This is the moving measuring rod of a hand micrometer, with lengths counted from its front end, where a carbide disc (6.4 x 2 mm, pilot 2.96 x 1.2 mm) is soldered. With the jaws closed it runs in two 6.49 mm bores, at 34.2 to 40.7 and 46.3 to 52.8 mm, and in a fixed M8 x 0.5 nut at 116.5 to 126.5 mm; a hub with a 6 H7 hole, 6.3 mm deep, is pressed on behind, its face at 126.5 mm. From there it screws back 28 mm with the nut fully engaged, then right out through the nut, while a sprung key with a 90° point, fixed lengthwise at 61 mm, must turn with it until the thread leaves the nut. It carries 10 N along its axis, or 550 N when forced, and slides daily in oil and dust; 30,000 a year.

Stroke plus nut length fixes the thread: 28 + 10 = 38 mm, from 88.5 to 126.5 mm. The shank in front is 6.47 mm, which leaves 0.02 mm in the bores and lets it pass through the M8 nut when the rod is withdrawn.

The key needs a groove that turns it without stopping the travel. A 90° V, 0.7 mm deep, fits its point and runs from 23 to 62 mm: the key's place at 61 mm less the 38 mm of thread, with 1 mm over. It ends well short of the thread.

The tail is 6.03 mm by 5.5 mm, a press fit that stops on the thread's shoulder. The front socket is 3 mm wide and 2 mm deep, so the pilot cannot bottom; its 60° mouth also takes a centre for grinding.

Sliding wear and oily hands call for 420 stainless steel, turned and grooved, hardened from end to end, then ground.

CAD program (CadQuery, mm):

```python
"""Spindle."""

import cadquery as cq

GAP = 22.5
STROKE = 28
FACE_D = 6.5
TIP_L = 2
PLAY = 0.03
SHANK_D = FACE_D - PLAY
SOCKET_D = 3
SOCKET_L = 2
THREAD_D, THREAD_L = 8, 10
STEM_END = 151
SPINDLE_X, TAIL_D, TAIL_L, TAIL_TIGHT = GAP + TIP_L, 6, 5.5, 0.03
THREAD_TO = STEM_END - SPINDLE_X
THREAD_FROM, SPINDLE_L = THREAD_TO - STROKE - THREAD_L, THREAD_TO + TAIL_L
KEY_X, GROOVE_DEPTH = 85.5, 0.7
GROOVE = (KEY_X - SPINDLE_X - STROKE - THREAD_L, KEY_X - SPINDLE_X + 1)  # the key turns with the rod until the thread leaves the nut
GROOVE_ROOT = SHANK_D / 2 - GROOVE_DEPTH


def land(d, z0, z1, c0=0, c1=0):
    """A turned length as (diameter, z) points, with a chamfer at either end; negative chamfers open a bore."""
    return list(dict.fromkeys([(d - 2 * c0, z0), (d, z0 + abs(c0)), (d, z1 - abs(c1)), (d - 2 * c1, z1)]))


SPINDLE = land(SHANK_D, 0, THREAD_FROM) + land(THREAD_D, THREAD_FROM, THREAD_TO, 0.4, 0.4) + land(TAIL_D + TAIL_TIGHT, THREAD_TO, SPINDLE_L, 0, 0.3)
SOCKET = [(SOCKET_D + 0.4, 0), (SOCKET_D, 0.35), (SOCKET_D, SOCKET_L), (0, SOCKET_L + 0.3 * SOCKET_D)]


def turned(outside, inside):
    points = [(d / 2, z) for d, z in outside + inside[::-1]]
    return cq.Workplane("XZ").polyline(points).close().revolve(360, (0, 0, 0), (0, 1, 0))


# V-groove for the sprung key
groove = (
    cq.Workplane("XY", origin=(0, 0, GROOVE[0]))
    .polyline([(0, GROOVE_ROOT), (1, GROOVE_ROOT + 1), (-1, GROOVE_ROOT + 1)])
    .close()
    .extrude(GROOVE[1] - GROOVE[0])
)
# half a cone rounds off each end
for z, x in zip(GROOVE, (1, -1)):
    groove = groove.union(
        cq.Workplane("XY", origin=(0, 0, z))
        .polyline([(0, GROOVE_ROOT), (x, GROOVE_ROOT + 1), (0, GROOVE_ROOT + 1)])
        .close()
        .revolve(180, (0, 0, 0), (0, 1, 0))
    )

result = turned(SPINDLE, SOCKET + [(0, SPINDLE_L)]).cut(groove)
```
